The little finger of a powered hand should rest lightly on an object while stronger fingers go on closing, and then help them. This part is its rigid core. The yearly need is 200.

Places are from the knuckle axis, finger shut; x to the fingertips, y to the back of the hand.
- It turns freely on a bronze sleeve, 9.95 mm in diameter and 5.2 mm long.
- A driver pin, 4 mm thick, moves round the axis at 11 mm radius and stands at (5.2, -9.7) when the hand is shut. It opens the finger. In closing it may run ahead by 12°, and must then push the finger.
- A spring of about 17 N draws the finger shut. It hooks to a 3 mm grooved pin at (-4.6, -10.0).
- Torque from the driver pin: up to 11 N m in closing, and 19 N m when a hand without power is forced open by this fingertip.
- Glove finger: 14 mm wide inside, middle through (9, -47), tip at (5, -73).

The 12° of give is a curved slot at 11 mm radius. It is 4.4 mm wide for the 4 mm pin. The spring keeps one end of the slot on the pin; when an object stops the finger, the pin runs to the other end and pushes there.

Slot, spring pin and hub share one plane, so the part is a laser-cut 5 mm plate of 7075-T6. The hub is reamed to 10 mm for the sleeve and has a 2.5 mm wall. A heel 9 mm wide holds the slot and leaves 2.3 mm outside it. The 3 mm hole for the spring's pin lies at the heel's end, and the pin's grooves wedge in it.

The slimmer glove finger calls for a blade 7 mm deep. With 19 N m at the knuckle, the tip at 62 mm bears 306 N. Where the blade leaves the heel, that gives 6 × 306 × 47 / (5 × 7²) = 352 MPa, still below this alloy's yield of about 500.

CAD program (CadQuery, mm):

```python
"""Little frame."""

import math
import cadquery as cq

KNUCKLE = (126, -9)
BUSH = (10, 5.2)
BLADE, BLADE_BEND, SPRUNG_HUB_R = 5, 28, 7.5
BLADES = {"little": (-33.9, (135.5, -52), (133, -71), 7)}
HEEL_R, HEEL_WIDE, FINGER_GIVE, GIVE_PLAY = 11, 9, 12, 0.2
DRIVER_ANGLE = -62
DRIVER_PIN = (4, 22)
HOOK_ANGLES = {"little": -115}
HOOK_PIN = (3, 12)


def polar(radius, angle, centre=(0, 0)):
    return centre[0] + radius * math.cos(math.radians(angle)), centre[1] + radius * math.sin(math.radians(angle))


def blade(knee, tip, depth):
    """A digit's bent bar, from its pivot at the origin."""
    upper = math.degrees(math.atan2(knee[1], knee[0]))
    lower = math.degrees(math.atan2(tip[1] - knee[1], tip[0] - knee[0]))
    setback = BLADE_BEND * math.tan(math.radians(abs(lower - upper) / 2))
    bend_start, bend_end = polar(-setback, upper, knee), polar(setback, lower, knee)
    half = depth / 2
    return (
        cq.Workplane("XY")
        .moveTo(*polar(half, upper + 90))
        .lineTo(*polar(half, upper + 90, bend_start))
        .tangentArcPoint(polar(half, lower + 90, bend_end), relative=False)
        .lineTo(*polar(half, lower + 90, tip))
        .threePointArc(polar(half, lower, tip), polar(half, lower - 90, tip))
        .lineTo(*polar(half, lower - 90, bend_end))
        .tangentArcPoint(polar(half, upper - 90, bend_start), relative=False)
        .lineTo(*polar(half, upper - 90))
        .threePointArc(polar(half, upper + 180), polar(half, upper + 90))
        .close()
        .extrude(BLADE / 2, both=True)
    )


def heel(start, end):
    """The hub and the rounded heel around it, between two angles."""
    half = HEEL_WIDE / 2
    spread = math.degrees(math.acos((SPRUNG_HUB_R - half) / HEEL_R))
    first, last = polar(HEEL_R, start), polar(HEEL_R, end)
    middle = (start + end) / 2
    return (
        cq.Workplane("XY")
        .moveTo(*polar(SPRUNG_HUB_R, end + spread))
        .lineTo(*polar(half, end + spread, last))
        .threePointArc(polar(half, end + spread / 2, last), polar(HEEL_R + half, end))
        .threePointArc(polar(HEEL_R + half, middle), polar(HEEL_R + half, start))
        .threePointArc(polar(half, start - spread / 2, first), polar(half, start - spread, first))
        .lineTo(*polar(SPRUNG_HUB_R, start - spread))
        .threePointArc(polar(SPRUNG_HUB_R, middle + 180), polar(SPRUNG_HUB_R, end + spread))
        .close()
        .extrude(BLADE / 2, both=True)
    )


def give_slot():
    """The curved slot in which the driver's pin has its play."""
    short = math.degrees(GIVE_PLAY / HEEL_R)
    start, end = DRIVER_ANGLE - FINGER_GIVE + short, DRIVER_ANGLE - short
    middle = (start + end) / 2
    half = DRIVER_PIN[0] / 2 + GIVE_PLAY
    inner, outer = HEEL_R - half, HEEL_R + half
    return (
        cq.Workplane("XY")
        .moveTo(*polar(outer, start))
        .threePointArc(polar(outer, middle), polar(outer, end))
        .threePointArc(polar(half, end + 90, polar(HEEL_R, end)), polar(inner, end))
        .threePointArc(polar(inner, middle), polar(inner, start))
        .threePointArc(polar(half, start - 90, polar(HEEL_R, start)), polar(outer, start))
        .close()
        .extrude(BLADE, both=True)
    )


def finger_holes(name):
    """Place and diameter of each round hole along the knuckle axis."""
    return [((0, 0), BUSH[0]), (polar(HEEL_R, HOOK_ANGLES[name]), HOOK_PIN[0])]


name = "little"

_, knee, tip, depth = BLADES[name]
knee, tip = ((x - KNUCKLE[0], y - KNUCKLE[1]) for x, y in (knee, tip))

frame = heel(HOOK_ANGLES[name], DRIVER_ANGLE).union(blade(knee, tip, depth)).cut(give_slot())
for place, diameter in finger_holes(name):
    frame = frame.cut(cq.Workplane("XY").center(*place).circle(diameter / 2).extrude(BLADE, both=True))

result = frame
```
